Block between the turning base and the head of a wafer arm. It also stops the arm's swing and carries a bearing. Origin: the shaft's axis on the base's top.

- Base: M4 threads at (−10.5, ±20.5) and (23.5, ±20.5); 3 mm dowels at (−11, ±11), 6 mm proud.
- On the shaft, a lug 10 wide reaches 15 from the axis, with a 17 mm hub. It turns between heights 1 and 8, and must stop ±69° from +x.
- Shaft bearing: 16 outside, 5 wide, with an 18 × 1.1 flange at its top. Its inner ring stands 0.4 above the flange and carries a link whose underside is at height 15.
- Head: M3 at (25.5, 0) and (25.5, ±12); 3 mm dowels at (25.5, ±6).

The stop takes 2 N·m. A knock can load the bearing with 540 N sideways. Clean air; 200 a year.

Height comes first: the link at 15 mm, less 0.4 mm of ring and 1.1 mm of flange, puts the top face at 13.5 mm. The block is 46 × 52 mm, milled from 6061-T6.

A room 9.5 mm deep in the underside takes the lug and clears its top by 1.5 mm. Its two slanted walls are the stops. Each is offset 5 mm from the radius at 69°, half the lug's width, so the lug lands flat on its side and not on a corner. At about 12 mm radius, 2 N·m is 170 N over some 44 mm², or 4 MPa.

The 4 mm roof left above the room holds the bearing, pressed in from above until its flange seats. 540 N over 16 × 4 mm is 8 MPa.

The room's far corners have 10 mm radii. They keep it out of the M4 counterbores, which go 0.5 mm deeper than the roof.

CAD program (OpenSCAD, mm):

```openscad
// Pedestal. The slanted walls of the room in its underside are the swing's hard stops.

$fn = 96;
eps = 0.01;

SWING_RANGE = 65;
SWING_STOP = SWING_RANGE + 4;
LEAD_IN = 0.3;
SLIP = 0.02;
// interference of a pin, and of a bearing ring, which also has a shoulder, flange or cover to stop on
PRESS = 0.02;
LIGHT_PRESS = 0.01;
PITCH = 0.5;  // M3
CLEARANCE = 4.5;  // M4
COUNTERBORE = 8;  // M4
POINT = 0.3;  // height of a 118 degree drill point, in diameters
REAMING = 0.15;  // left on the diameter by the drill
B688 = [8, 16, 5, 10.6];
HEAD_LEFT = -16.5;
HEAD_WALL = 21.5;
HEAD_RIGHT = 29.5;
PEDESTAL_W = 52;
PEDESTAL_Z = 28.5;
HEAD_Z = 42;
HEAD_SCREWS = [for (y = [-12, 0, 12]) [(HEAD_WALL + HEAD_RIGHT) / 2, y]];
HEAD_DOWELS = [for (y = [-6, 6]) [(HEAD_WALL + HEAD_RIGHT) / 2, y]];
PEDESTAL_SCREWS = [for (x = [-10.5, 23.5], y = [-20.5, 20.5]) [x, y]];
PEDESTAL_DOWELS = [for (y = [-11, 11]) [-11, y]];
ROOM_H = 9.5;
ROOM_W = 46;
ROOM_RIGHT = 21;
ROOM_CORNER = 10;
ROOM_FILLET = 3.2;
ROOM_HUB = 20;
SWING_LUG_W = 10;

high = HEAD_Z - PEDESTAL_Z;

function polar(radius, angle, centre = [0, 0]) =
    centre + radius * [cos(angle), sin(angle)];

root = polar(SWING_LUG_W / 2, SWING_STOP + 90);
corner = polar((ROOM_W / 2 - root.y) / sin(SWING_STOP), SWING_STOP, root);

// Round hole down from z = 0, from [diameter, depth] along its wall to the axis.
module hole(profile) {
    rotate_extrude()
        polygon([
            [0, eps],
            [profile[0][0] / 2, eps],
            for (p = profile) [p[0] / 2, -p[1]]
        ]);
}

module tap(d, depth) {
    core = d - PITCH;
    drilled = depth + 3 * PITCH;
    hole([[d, 0], [d, depth], [core, depth], [core, drilled], [0, drilled + POINT * core]]);
}

module ream(d, depth, blind = false) {
    core = d - REAMING;
    drilled = depth + 1;
    end = blind
        ? [[d, depth], [core, depth], [core, drilled], [0, drilled + POINT * core]]
        : [[d, depth + eps], [0, depth + eps]];
    hole(concat([[d + 2 * LEAD_IN, 0], [d, LEAD_IN]], end));
}

module counterbore(d, depth) {
    seat = d + 0.5;
    hole([
        [COUNTERBORE, 0], [COUNTERBORE, seat],
        [CLEARANCE, seat], [CLEARANCE, depth + eps], [0, depth + eps]
    ]);
}

module room() {
    hull()
        for (side = [-1, 1]) scale([1, side]) {
            polygon([[root.x, 0], [0, 0], root]);
            translate([corner.x + ROOM_FILLET * tan(SWING_STOP / 2), ROOM_W / 2 - ROOM_FILLET])
                circle(ROOM_FILLET);
            translate([ROOM_RIGHT - ROOM_CORNER, ROOM_W / 2 - ROOM_CORNER])
                circle(ROOM_CORNER);
        }
    circle(ROOM_HUB / 2);
}

module pedestal() {
    difference() {
        translate([HEAD_LEFT, -PEDESTAL_W / 2, 0])
            cube([HEAD_RIGHT - HEAD_LEFT, PEDESTAL_W, high]);

        translate([0, 0, -eps])
            linear_extrude(ROOM_H + eps)
                room();

        translate([0, 0, high])
            ream(B688[1] - LIGHT_PRESS, high);

        for (p = PEDESTAL_DOWELS)
            translate([p.x, p.y, 0])
                rotate([180, 0, 0])
                    ream(3 + SLIP, 7, blind = true);

        for (p = PEDESTAL_SCREWS)
            translate([p.x, p.y, high])
                counterbore(4, high);

        for (p = HEAD_SCREWS)
            translate([p.x, p.y, high])
                tap(3, 8);

        for (p = HEAD_DOWELS)
            translate([p.x, p.y, high])
                ream(3 - PRESS, 6, blind = true);
    }
}

pedestal();
```
